Sizes in mm from the centre of the processor's contact face, z up, x lengthwise. This body feeds coolant through a finned plate, at 6 bar test pressure and up to 60 °C; 1,500 a year.
- Plate 91.2x72.2x3, R3, lower face at z 0; fins 66x46, along y, tips at 6.2. M2.5 screws reach z 8.05 at x ±42.5, y 0/±20/±33, and at y ±33, x 0/±21.25.
- Plate seal: 81x2 ring. Tip seals: 66.2x15x2, R2.9, at y ±9.3.
- Two G1/4 fittings, 18 across, at -x.
- Stud shoulders, 5 across, at x ±51.25, y ±29.2 or ±25; 9x1 washers, tops at z 6, 300 N each.
- Carrier stops 75.9 apart; latches at y ±30 to 33, 10 high, hooking x ±57.95 to ±57.15 above z 4.7; pin 1 post in the 3.5 corner at +x, -y.
- Side brackets: 2 thick, 19.8 wide, 15 down, 11 inward, R4, M3 at y ±31.
- Label 15x15x0.5, R2.

Acetal, milled from plate: it is light, resists the coolant and takes threads. At 20.5 mm it is too thick to mould well, and the volume would not repay a tool.

The height holds an 18 mm fitting face centred at z 10.5. Coolant enters by a 7 mm passage and a riser, spreads along a gallery 7 mm wide, crosses the fins and leaves by the matching gallery. Roofs step up from 11.5 to 15.5 and 16 mm, so air moves towards the ports. Wet pockets have 3.2 mm corners for a 6 mm cutter.

Lands at z 7.8 squeeze the tip seals to 1.6 mm along their long edges, except at the risers: each cuts away the last 7 mm of the outer land, and only the inner edge is squeezed there. The ring's groove is 1.5 deep, for 25% squeeze.

Well floors at z 5 put the washers at the right height. Twin 5.5 mm holes suit both stud patterns. Ledges at z 4.5 catch the latches; the undercuts above them leave only 0.8 mm of wall to the wells, on the dry side.

CAD program (FreeCAD, mm):

```python
"""Top."""

import math

import FreeCAD as App
import Part
from FreeCAD import Vector

LENGTH, WIDTH, HEIGHT = 118.5, 75.5, 20.5
CORNER_R, EDGE = 6, 0.4
STUD_X, STUD_Y, INNER_Y, STUD_HOLE = 51.25, 29.2, 25, 5.5  # LGA 4677 studs; the inner holes are for a second socket family
WELL_D = 9.4
RELIEF_R, RELIEF_Y, RELIEF_TOP = 5, 23.5, 10.5
LEDGE_X, LEDGE_Z, UNDERCUT_X = 57.75, 4.5, 56.75  # ledges for the latches of the LGA 4677 carrier
STEP_X, STEP_Y, PIN_1 = 58.5, 15, 3.5  # step in the far end, and the chamfer that marks pin 1
PORT_Y, PORT_Z = 11.5, 10.5
PORT_D = 13.157
PORT_DRILL = 11.8
PORT_THREAD, PORT_DEPTH = 10, 12.5  # 8 of full thread and the tap's lead
PASSAGE_D, PASSAGE_Z, PASSAGE_DEPTH = 7, 12.5, 29  # the passage lies high in its port, over the rubber plate
POINT = math.tan(math.radians(31))  # a 118 degree drill's point, per mm of radius
PLATE_L, PLATE_W, PLATE_R, PLATE_PLAY = 91.2, 72.2, 3, 0.25
PLATE_T = 3
FIN_T = 0.4
FIN_PITCH = 0.8
FIN_H = 3
FINS = 83
PLINTH_H = 0.2
FIELD_L, FIN_ROOT = (FINS - 1) * FIN_PITCH + FIN_T, PLATE_T + PLINTH_H
FIN_TOP = FIN_ROOT + FIN_H
SCREW_X, SCREW_Y, END_PITCH = 42.5, 33, 20
SCREW_D = 2.5
SCREW_PITCH = 0.45
SCREW_TAP, SCREW_DRILL = 5.8, 6.5
SCREWS = [(s * SCREW_X, y) for s in (-1, 1) for y in (-SCREW_Y, -END_PITCH, 0, END_PITCH, SCREW_Y)]
SCREWS += [(k * SCREW_X / 2, s * SCREW_Y) for s in (-1, 1) for k in (-1, 0, 1)]
WET_L, WET_W, WET_R, WET_TOP = FIELD_L + 2 * (FIN_PITCH - FIN_T), 52, 3.2, FIN_TOP + 0.2
GALLERY_W, GALLERY_TOP, RISER_L, RISER_TOP = 7, 11.5, 18.5, 15.5  # each gallery rises to its port, so that air leaves
GALLERY_Y, RISER_X, RISER_Y = (WET_W - GALLERY_W) / 2, (GALLERY_W - WET_L) / 2, (WET_W - RISER_L) / 2
SEAT_W = 15.6
SEAT_Y = 9.3
RUBBER_T = 2
PRESS_W, SEAT_TOP = 2, FIN_TOP + 0.8 * RUBBER_T  # a land squeezes each long edge by a fifth onto the fin tips
BULGE_W, BULGE_TOP = SEAT_W - 2 * PRESS_W, FIN_TOP + RUBBER_T + 0.2  # room for the rubber between the lands
SEAL_L = 77
SEAL_W = 58
SEAL_R = 5
GROOVE_W, GROOVE_DEPTH = 2.7, 1.5
COVER_W = 11
COVER_H = 15
COVER_R = 4
RECESS_L, COVER_PLAY = 20.4, 0.2
COVER_T, NOOK_D = 2, 4  # nooks clear the square edges of the cover's leg
COVER_SCREW_Y = 31
COVER_SCREW_D = 3
COVER_SCREW_PITCH = 0.5
COVER_TAP, COVER_DRILL = 6.8, 7.6
BADGE, BADGE_R, BADGE_PLAY = 15, 2, 0.2
BADGE_T = 0.5
WASHER_T = 1
SHOULDER_TOP = 6
WELL_FLOOR = SHOULDER_TOP - WASHER_T  # the block's height under the nut that gives the load springs their full travel
CORNERS = [(-1, -1), (1, 1), (1, -1), (-1, 1)]  # in the order of tightening


def relief_centre(wall, start):
    """Centre of the arc by which a relief with its wall at x = wall leaves the end face at y = start."""
    x = wall + RELIEF_R
    return x, start + math.sqrt(RELIEF_R**2 - (x - LENGTH / 2) ** 2)


def blind_hole(*steps):
    """A hole down from z = 0 in steps of (diameter, depth), ending in the drill's point."""
    outline, above = [Vector(0, 0, 0)], 0
    for d, depth in steps:
        outline += [Vector(d / 2, 0, -above), Vector(d / 2, 0, -depth)]
        above = depth
    outline.append(Vector(0, 0, -depth - POINT * d / 2))
    face = Part.Face(Part.makePolygon(outline + outline[:1]))
    return face.revolve(Vector(0, 0, 0), Vector(0, 0, 1), 360)


def rounded_block(length, width, radius, z0, z1):
    """A block from z0 to z1, centred on the z axis, with rounded upright edges."""
    block = Part.makeBox(length, width, z1 - z0, Vector(-length / 2, -width / 2, z0))
    upright = [e for e in block.Edges if abs(e.Vertexes[0].Z - e.Vertexes[1].Z) > 1e-6]
    return block.makeFillet(radius, upright)


def prism(segments, z0, z1):
    """A block from z0 to z1 with an outline of lines through two points and arcs through three."""
    edges = []
    for segment in segments:
        points = [Vector(x, y, z0) for x, y in segment]
        curve = Part.LineSegment(*points) if len(points) == 2 else Part.Arc(*points)
        edges.append(curve.toShape())
    return Part.Face(Part.Wire(edges)).extrude(Vector(0, 0, z1 - z0))


def slot(length, width, z0, z1):
    """A round-ended slot along y from z0 to z1, centred on the z axis."""
    r, h = width / 2, (length - width) / 2
    return prism(
        [
            [(r, -h), (r, h)],
            [(r, h), (0, h + r), (-r, h)],
            [(-r, h), (-r, -h)],
            [(-r, -h), (0, -h - r), (r, -h)],
        ],
        z0,
        z1,
    )


screw_hole = blind_hole((SCREW_D, SCREW_TAP), (SCREW_D - SCREW_PITCH, SCREW_DRILL)).rotated(
    Vector(0, 0, 0), Vector(1, 0, 0), 180
)
cover_hole = blind_hole((COVER_SCREW_D, COVER_TAP), (COVER_SCREW_D - COVER_SCREW_PITCH, COVER_DRILL))
passage = blind_hole((PASSAGE_D, PASSAGE_DEPTH)).rotated(Vector(0, 0, 0), Vector(0, 1, 0), -90)

top = rounded_block(LENGTH, WIDTH, CORNER_R, 0, HEIGHT)
top = top.makeChamfer(EDGE, [e for e in top.Edges if all(abs(v.Z - HEIGHT) < 1e-6 for v in e.Vertexes)])

# Corner reliefs, each undercut above a ledge
for wall, start, z0, z1, corners in (
    (LEDGE_X, RELIEF_Y, 0, LEDGE_Z, CORNERS),
    (UNDERCUT_X, RELIEF_Y, LEDGE_Z, RELIEF_TOP, CORNERS),
    (STEP_X, STEP_Y, 0, LEDGE_Z, [(1, -1), (1, 1)]),
):
    x, y = relief_centre(wall, start)
    relief = slot(WIDTH - 2 * y + 2 * RELIEF_R, 2 * RELIEF_R, z0, z1)
    for sx, sy in corners:
        top = top.cut(relief.translated(Vector(sx * x, sy * WIDTH / 2, 0)))
pin_1 = Part.makePolygon(
    [
        Vector(LEDGE_X + dx, -WIDTH / 2 + dy, 0)
        for dx, dy in ((PIN_1, 0), (0, PIN_1), (-PIN_1, 0), (0, -PIN_1), (PIN_1, 0))
    ]
)
top = top.cut(Part.Face(pin_1).extrude(Vector(0, 0, RELIEF_TOP)))

# Wells over the twin stud holes
well = slot(STUD_Y - INNER_Y + WELL_D, WELL_D, WELL_FLOOR, WELL_FLOOR + HEIGHT)
for sx, sy in CORNERS:
    top = top.cut(well.translated(Vector(sx * STUD_X, sy * (STUD_Y + INNER_Y) / 2, 0)))
for y in (STUD_Y, INNER_Y):
    for sx, sy in CORNERS:
        top = top.cut(Part.makeCylinder(STUD_HOLE / 2, HEIGHT, Vector(sx * STUD_X, sy * y, 0)))

# Pocket for the cold plate, with the seal's groove and the screw holes
top = top.cut(
    rounded_block(PLATE_L + 2 * PLATE_PLAY, PLATE_W + 2 * PLATE_PLAY, PLATE_R + PLATE_PLAY, 0, PLATE_T)
)
groove_top = PLATE_T + GROOVE_DEPTH
groove = rounded_block(
    SEAL_L + GROOVE_W, SEAL_W + GROOVE_W, SEAL_R + GROOVE_W / 2, PLATE_T, groove_top
).cut(rounded_block(SEAL_L - GROOVE_W, SEAL_W - GROOVE_W, SEAL_R - GROOVE_W / 2, PLATE_T, groove_top))
top = top.cut(groove)
for x, y in SCREWS:
    top = top.cut(screw_hole.translated(Vector(x, y, PLATE_T)))

# Fin chamber, seats of the rubber plates, side galleries and their risers
top = top.cut(rounded_block(WET_L, WET_W, WET_R, PLATE_T, WET_TOP))
for length, width, x, y, roof in (
    (WET_L, SEAT_W, 0, SEAT_Y, SEAT_TOP),
    (WET_L, BULGE_W, 0, SEAT_Y, BULGE_TOP),
    (WET_L, GALLERY_W, 0, GALLERY_Y, GALLERY_TOP),
    (GALLERY_W, RISER_L, RISER_X, RISER_Y, RISER_TOP),
):
    chamber = rounded_block(length, width, WET_R, PLATE_T, roof)
    top = top.cut(chamber.translated(Vector(x, -y, 0))).cut(chamber.translated(Vector(x, y, 0)))

# Ports, and passages from their flat floors to the risers
for y in (-PORT_Y, PORT_Y):
    port = Vector(-LENGTH / 2, y, PORT_Z)
    top = (
        top.cut(Part.makeCylinder(PORT_D / 2, PORT_THREAD, port, Vector(1, 0, 0)))
        .cut(Part.makeCylinder(PORT_DRILL / 2, PORT_DEPTH, port, Vector(1, 0, 0)))
        .cut(passage.translated(Vector(-LENGTH / 2, y, PASSAGE_Z)))
    )

# Recesses for the covers and the badge
recess = rounded_block(
    RECESS_L, 2 * (COVER_W + COVER_PLAY), COVER_R + COVER_PLAY, HEIGHT - COVER_T, HEIGHT
)
nook_r = NOOK_D / 2
x0, x1, x2 = RECESS_L / 2 - NOOK_D, RECESS_L / 2 - nook_r, RECESS_L / 2
y = COVER_T + COVER_PLAY
leg_slot = prism(
    [
        [(x2, -y), (x2, y)],
        [(x2, y), (x1, y + nook_r), (x0, y)],
        [(x0, y), (-x0, y)],
        [(-x0, y), (-x1, y + nook_r), (-x2, y)],
        [(-x2, y), (-x2, -y)],
        [(-x2, -y), (-x1, -y - nook_r), (-x0, -y)],
        [(-x0, -y), (x0, -y)],
        [(x0, -y), (x1, -y - nook_r), (x2, -y)],
    ],
    HEIGHT - COVER_H - COVER_PLAY,
    HEIGHT,
)
for s in (-1, 1):
    top = (
        top.cut(recess.translated(Vector(0, s * WIDTH / 2, 0)))
        .cut(leg_slot.translated(Vector(0, s * WIDTH / 2, 0)))
        .cut(cover_hole.translated(Vector(0, s * COVER_SCREW_Y, HEIGHT - COVER_T)))
    )
top = top.cut(
    rounded_block(BADGE + 2 * BADGE_PLAY, BADGE + 2 * BADGE_PLAY, BADGE_R + BADGE_PLAY, HEIGHT - BADGE_T, HEIGHT)
)

result = top.removeSplitter()
Part.show(result)
```
